Background: in a 400 V servo motor, each of the twelve stator slots needs insulation between the copper and the steel core.

Requirements:
- The slot lies between two parallel-sided teeth, 11 mm wide and 30° apart. Measured along each tooth from the motor's axis, the slot runs from 36.8 mm, under the tooth's shoe, to 51 mm at its floor. Corner radii are 0.5 mm.
- The slot's mouth is 3.2 mm wide. A winding needle must still have 2.4 mm there.
- The core is 80 mm long.
- At least 3 mm of creepage from winding to core, at the mouth and at both ends.
- Insulation class F, 155 °C.
- It goes in endways before winding, and is varnished with the coils.
- After winding, a PPS wedge 86 mm long is pushed in between the coils and the liner's lips, and shuts the mouth. Its head is 7.2 mm wide and 0.8 mm thick.
- 48,000 a year.

The liner has to cover the whole slot wall and take as little room from the copper as it can. A class F polyester laminate, PET film between resin-filled fleeces, does this at 0.3 mm. It is cut flat on a steel-rule die and creased hot to the slot's section.

It is 86 mm long, so 3 mm stands out at each end of the core. At the mouth, a 3 mm lip folds under each tooth's shoe. The lips reach slightly past the steel edges and leave about 2.6 mm between them, enough for the needle.

The lip alone doesn't give the creepage at the mouth: a wire at its edge would be only 0.6 mm from the steel. The wedge makes up the rest. From the coil, the path runs 0.8 mm down the wedge's side, 2.3 mm between wedge and lip, 0.3 mm round the lip's edge and 0.3 mm back to the steel, 3.7 mm in all. So no slot may go without its wedge.

The creases have a 0.3 mm radius inside and 0.6 mm outside, which clears the slot's 0.5 mm corners. The floor has a shallow crease in the middle, because its two halves stand square to their own teeth.

The model, in FreeCAD:

```python
"""Slot liner. Folded film in the slot about X. The origin is on the motor's axis."""

import math
import FreeCAD as App
import Part
from FreeCAD import Vector

SHEET_T = 0.5
SHEETS = 160
CORE_L = SHEET_T * SHEETS
SLOTS = 12
TOOTH_W = 11
TOOTH_TIP = 36.8
TOOTH_ROOT = 51
LINER_T, LINER_R, LINER_LIP, LINER_PROUD = 0.3, 0.3, 3, 3  # 3 mm of creepage from the winding to the core: at the slot's ends by the liner alone, at its mouth with the wedge on the lips


def polar(radius, angle):
    return radius * math.cos(math.radians(angle)), radius * math.sin(math.radians(angle))


def turned(point, angle):
    (c, s), (x, y) = polar(1, angle), point
    return x * c - y * s, x * s + y * c


HALF_SLOT = 180 / SLOTS


def liner_corners():
    """The outer face of a slot liner, which lies on the slot's wall."""
    half = [turned(p, -HALF_SLOT) for p in [(TOOTH_TIP, TOOTH_W / 2 + LINER_LIP), (TOOTH_TIP, TOOTH_W / 2), (TOOTH_ROOT, TOOTH_W / 2)]]
    return half + [(TOOTH_ROOT / math.cos(math.radians(HALF_SLOT)), 0)] + [(x, -y) for x, y in half[::-1]]


def liner_face(depth):
    """The edges of the liner's folded line at a depth from its outer face, and its two ends."""
    corners = [Vector(x, y, 0) for x, y in liner_corners()]
    normals = []
    for a, b in zip(corners, corners[1:]):
        along = (b - a).normalize()
        normals.append(Vector(-along.y, along.x, 0))

    radius = LINER_R + LINER_T - depth
    start = corners[0] + normals[0] * depth
    end = corners[-1] + normals[-1] * depth
    edges = []
    last = start
    for corner, n1, n2 in zip(corners[1:-1], normals, normals[1:]):
        centre = corner + (n1 + n2) * ((LINER_R + LINER_T) / (1 + n1.dot(n2)))
        p1 = centre - n1 * radius
        p2 = centre - (n1 + n2).normalize() * radius
        p3 = centre - n2 * radius
        edges += [Part.LineSegment(last, p1).toShape(), Part.Arc(p1, p2, p3).toShape()]
        last = p3
    edges.append(Part.LineSegment(last, end).toShape())
    return edges, start, end


outer, outer_start, outer_end = liner_face(0)
inner, inner_start, inner_end = liner_face(LINER_T)
end_edge = Part.LineSegment(outer_end, inner_end).toShape()
start_edge = Part.LineSegment(inner_start, outer_start).toShape()
wall = Part.Wire(outer + [end_edge] + inner[::-1] + [start_edge])
liner = Part.Face(wall).extrude(Vector(0, 0, CORE_L + 2 * LINER_PROUD))

result = liner
Part.show(result)
```
